- 100,000 a year; the visible top of a phone-shaped quadcopter, gripped in the hand and kept under 36 mm total height.
- Datum: body centre, y to nose, z from ground, mm.
- Deck below: rim z 23.5, 66.4 wide, y -73.7 to 71.7; its lips stand 0.8 inside that edge.
- Screws 1.7 x 5 from below at (±19, ±38): heads seat at z 23.6, and 3.7 diameter sockets in the deck have their floor at z 24.6.
- Leads inside loop up to z 29.2.
- Power switch at (0, -18.6): button top z 23.3, travel 0.25, 1.6 N. A finger must work it from outside.
- Camera trunnions, 2.5 diameter, axis y 65.3 and z 20.55, lie in open-topped saddles at x ±6 to ±6.95. They must not lift out.
- Tail lens: 48 wide, top z 24.2.
- Two dark pockets of the deck show on each side, from x 29.74 to 32.29. They are 10.74 long and start at y -16.17 and -2.67, and 1.3 further toward the nose for each mm outward.
- Two ribs of the deck, 6 long at (±11.6, 4), end 0.15 below the skin, at z 30.7, and back it against a grip.

The outside is what the buyer sees and holds, so this is white ABS from a cavity with a fine spark texture, with a 1.0 mm skin. The top is curved both ways, with radii of 950 and 720 mm, which stiffens it a little: over 22 mm to each side it drops only 0.34 mm. Against a grip, its middle comes to rest on the deck's two ribs after 0.15 mm.

The power key is part of the skin: a 9.4 mm pad on a 4.4 mm neck, freed by a 0.4 mm slit. A 1.5 mm plunger hangs from it and stops 0.2 mm above the button, so the key moves 0.45 mm. The neck is about 2.85 mm long and its middle lies 8.1 mm from the plunger. It turns 0.45 / 8.1 = 0.056 rad, and its surface strain is 0.056 x 0.5 / 2.85 = 1 % on average and about 1.2 % at the root, which ABS takes repeatedly.

The screws reach 4 mm into four 3.5 mm bosses. The 0.3 mm lead-in and the screw's 1.36 mm point leave 2.3 mm of full thread; with ABS at 20 MPa in shear that is π x 1.7 x 2.3 x 20 = 245 N each, ample for a lid. Two fingers come down to 0.1 mm above the camera's trunnions and shut the saddles. The openings for tail lens and side pockets leave the mould without slides.

A polished top would show sink marks: bosses, plunger and fingers meet the 1.0 mm skin 1.1 to 1.65 mm thick, where about 0.6 mm is the limit. Pilot holes that stopped 0.7 mm past the screws would add to them, with 2.0 mm of plastic above the rear ones. So the pilot holes go up to z 30.2 at the rear and 29.6 at the front, which leaves the skin its 1.0 mm, and the cavity has a spark texture of about VDI 24 instead of a polish, to hide what remains. The sides lean 2° or more, and that texture needs about 1° to leave the mould unscuffed.

CAD program (build123d, mm):

```python
"""Lid."""

import functools
import math
from build123d import *

WALL = 0.95
LID_WALL = 1.0
RIB_DRAFT = 0.6
LEAD_IN = 0.3
BODY_PILOT = 1.35
BODY_BOSS = 3.5
DECK_Z = 14.4
ROOF_Z = 22.0
RIM_Z = 23.5
TOP_Z = 32.0
FLOOR_Z = DECK_Z + WALL
RIM = [(0, -76, 145), (30, -71, 6.5), (33.5, -46, 150), (33.5, 50, 100), (29.8, 72, 4)]
SHOULDER = [(0, -70.9, 200), (25, -68.6, 5), (30, -40, 120), (30, 36, 160), (25, 71.4, 3)]
CREST = [(0, -65.2, 260), (17.5, -64.4, 3.5), (22, -40, 100), (22, 26, 160), (14, 70.6, 2.5)]
EDGE_Z = 24.8
SHOULDER_Z = 28.5
CREST_Z = 32.5
CROWN_Y, CROWN_ALONG, CROWN_ACROSS = -8, 950, 720  # the lid's highest place and its two radii
KEY_Y, KEY_D, KEY_NECK, KEY_ROOT, KEY_SLIT, SYMBOL_DEEP = -21.1, 9.4, 4.4, -28.1, 0.4, 0.2
PLUNGER_D = 1.5
WINDOW_X, WINDOW_SILL_X, WINDOW_SILL_Z, WINDOW_LENGTH, WINDOW_SLANT = 29.7, 32.35, 25.6, 10.9, 1.3
WINDOW_Y = (-16.3, -2.8)
LID_SCREWS = [(sx * 19, sy * 38) for sx in (1, -1) for sy in (1, -1)]
LID_SCREW_Z = ROOF_Z + 1.6
LID_BOSS_Z = LID_SCREW_Z + 1.0
PILOT_TOP_Z = {38: 29.6, -38: 30.2}  # by the screw's y; leaves the skin its 1.0 mm, against sink marks
STRIP_HALF = 24
STRIP_Z0 = 20.0
STRIP_Z1 = 24.2
STRIP_CORNER = 0.7
EAR_Y = -68.8
RING_CORD = 1.0
BOARD_Z, BOARD_T = 20.0, 0.8
BOARD_TOP = BOARD_Z + BOARD_T
SWITCH_Y = KEY_Y + 2.5
SWITCH_H = 2.5
KEY_GAP = 0.2
CAMERA_Y = 65.3
HOLDER = 10.4
CAMERA_Z = FLOOR_Z + HOLDER / 2
TRUNNION_D = 2.5
SADDLE_X = HOLDER / 2 + 0.8 * RING_CORD


def tan(angle):
    return math.tan(math.radians(angle))


def outline(corners, inset=0.0, z=0.0):
    """A face inside anticlockwise corners (x, y, radius), drawn in by inset."""
    points, arcs = [Vector(x, y, z) for x, y, _ in corners], []
    for k, point in enumerate(points):
        come, go = (point - points[k - 1]).normalized(), (points[(k + 1) % len(points)] - point).normalized()
        turn = math.atan2(come.cross(go).Z, come.dot(go))
        side, inward = math.copysign(1, turn), Vector(0, 0, 1).cross(come + go).normalized()
        point = point + inward * (inset / math.cos(turn / 2))
        radius = max(corners[k][2] - side * inset, min(corners[k][2], 0.3))
        reach = radius * math.tan(abs(turn) / 2)
        arcs.append((point - come * reach, point + inward * (side * radius * (1 / math.cos(turn / 2) - 1)), point + go * reach))
    edges = []
    for arc, following in zip(arcs, arcs[1:] + arcs[:1]):
        edges += [Edge.make_three_point_arc(*arc)] if (arc[0] - arc[2]).length > 1e-6 else []
        edges.append(Edge.make_line(arc[2], following[0]))
    return Face(Wire(edges))


def both_sides(half):
    return half + [(-x, y, r) for x, y, r in reversed(half) if x]


def lofted(faces, ruled=False):
    return Solid.make_loft([face.outer_wire() for face in faces], ruled)


def hull(*levels):
    """A smooth body through levels (half plan, inset, z)."""
    return lofted([outline(both_sides(half), inset, z) for half, inset, z in levels])


def prism(corners, z0, z1, draft=0.0, inset=0.0):
    """The outline at z0, narrowing by its draft toward z1."""
    if not draft:
        return Solid.extrude(outline(corners, inset, z0), (0, 0, z1 - z0))
    return lofted([outline(corners, inset, z0), outline(corners, inset + abs(z1 - z0) * tan(draft), z1)], True)


def block(xs, ys, z0, z1, draft=0.0, radius=0):
    (x0, x1), (y0, y1) = sorted(xs), sorted(ys)
    return prism([(x0, y0, radius), (x1, y0, radius), (x1, y1, radius), (x0, y1, radius)], z0, z1, draft)


def about(middle, width):
    return middle - width / 2, middle + width / 2


def post(at, d, z0, z1, draft=0.0):
    """A boss or core pin of diameter d at z0, narrowing by its draft toward z1."""
    plane, high = Plane((*at, z0), z_dir=(0, 0, z1 - z0)), abs(z1 - z0)
    return Solid.make_cone(d / 2, d / 2 - high * tan(draft), high, plane) if draft else Solid.make_cylinder(d / 2, high, plane)


def bore(at, d, z0, z1, draft=0.0, lead=LEAD_IN):
    """A hole with a lead-in chamfer at its mouth, z0."""
    return post(at, d, z0, z1, draft) + post(at, d + 2 * lead, z0, z0 + math.copysign(lead + 0.1, z1 - z0), 45)


def along_y(corners, ys):
    """An outline of corners (x, z, radius) that runs along the body."""
    return Solid.extrude(Plane.XZ.offset(-ys[0]) * outline(corners), (0, ys[1] - ys[0], 0))


@functools.cache
def crown(depth):
    """All that lies under the lid's doubly curved top, lowered by depth."""
    top, half = TOP_Z - depth, 40
    edge = top - half**2 / (2 * CROWN_ACROSS)
    with BuildPart() as cap:
        with BuildSketch(Plane.XZ.offset(-CROWN_Y)):
            with BuildLine():
                ThreePointArc((-half, edge), (0, top), (half, edge))
                Polyline((half, edge), (half, 10), (-half, 10), (-half, edge))
            make_face()
        axis = Axis((0, CROWN_Y, TOP_Z - CROWN_ALONG), (1, 0, 0))
        revolve(axis=axis, revolution_arc=12)
    return cap.part.rotate(axis, -6)


@functools.cache
def lid_body(depth=0.0):
    """The lid's skin, or the room that lies depth under it."""
    edge = (RIM, depth + 0.05, EDGE_Z - 0.35 * depth)
    bevel = hull(edge, (SHOULDER, depth, SHOULDER_Z - 0.55 * depth), (CREST, depth, CREST_Z - 0.65 * depth))
    return (bevel & crown(depth)) + hull((RIM, depth, RIM_Z - depth), edge)


def window(side, y, x0, x1, z0, z1, short=0.0, draft=0.0):
    """A slanted window of the lid's side between x0 and x1."""
    slant = lambda x: y + (x - WINDOW_X) * WINDOW_SLANT
    corners = [(x0, slant(x0) + short), (x1, slant(x1) + short), (x1, slant(x1) + WINDOW_LENGTH - short), (x0, slant(x0) + WINDOW_LENGTH - short)]
    return prism([(side * x, along, 0) for x, along in corners[::side]], z0, z1, draft)


def strip_window(grow):
    """The tail strip seen from behind, with its round upper corners."""
    half, top, radius = STRIP_HALF + grow, STRIP_Z1 + grow / 2, STRIP_CORNER
    return along_y([(-half, STRIP_Z0, 0), (half, STRIP_Z0, 0), (half, top, radius), (-half, top, radius)], (-80, EAR_Y))


def keyhole(grow):
    """The key's round pad and its neck."""
    with BuildSketch() as shape:
        with Locations((0, KEY_Y)):
            Circle(KEY_D / 2 + grow)
        with Locations((0, KEY_ROOT)):
            Rectangle(KEY_NECK + 2 * grow, KEY_Y - KEY_ROOT, align=(Align.CENTER, Align.MIN))
    return shape.sketch


def power_symbol():
    with BuildSketch() as mark:
        with Locations((0, KEY_Y)):
            Circle(2.9)
            Circle(2.4, mode=Mode.SUBTRACT)
        with Locations((0, KEY_Y + 2.5)):
            Rectangle(2.4, 2, mode=Mode.SUBTRACT)
        with Locations((0, KEY_Y + 1.5)):
            Rectangle(0.5, 3.4)
    return mark.sketch


@functools.cache
def make_lid():
    with BuildPart() as lid:
        add(lid_body())
        add(lid_body(LID_WALL), mode=Mode.SUBTRACT)
        inside = [post(at, BODY_BOSS, LID_BOSS_Z, TOP_Z, -RIB_DRAFT) for at in LID_SCREWS]
        # Plunger from the power key down to the switch
        inside.append(post((0, SWITCH_Y), PLUNGER_D, BOARD_TOP + SWITCH_H + KEY_GAP, TOP_Z, -RIB_DRAFT))
        # Fingers that shut the camera's saddles
        inside += [block((s * (SADDLE_X + 0.05), s * (SADDLE_X + 1)), about(CAMERA_Y, TRUNNION_D - 0.1), CAMERA_Z + TRUNNION_D / 2 + 0.1, TOP_Z, -RIB_DRAFT) for s in (1, -1)]
        add([feature & crown(LID_WALL / 2) for feature in inside])
        add([bore(at, BODY_PILOT, LID_BOSS_Z, PILOT_TOP_Z[at[1]]) for at in LID_SCREWS], mode=Mode.SUBTRACT)
        # The power key is a tongue of the lid, freed by a slit with two open legs
        extrude(Pos(0, 0, TOP_Z - 3) * (keyhole(KEY_SLIT) - keyhole(0)), 4, mode=Mode.SUBTRACT)
        add(extrude(Pos(0, 0, TOP_Z - 1) * power_symbol(), 2, mode=Mode.PRIVATE) - crown(SYMBOL_DEEP), mode=Mode.SUBTRACT)
        for side in (1, -1):
            for y in WINDOW_Y:
                add(window(side, y, WINDOW_X, WINDOW_SILL_X, RIM_Z, TOP_Z) + window(side, y, WINDOW_SILL_X, 35, WINDOW_SILL_Z, TOP_Z), mode=Mode.SUBTRACT)
        add(strip_window(0.1), mode=Mode.SUBTRACT)
    return lid.part


result = make_lid()
```
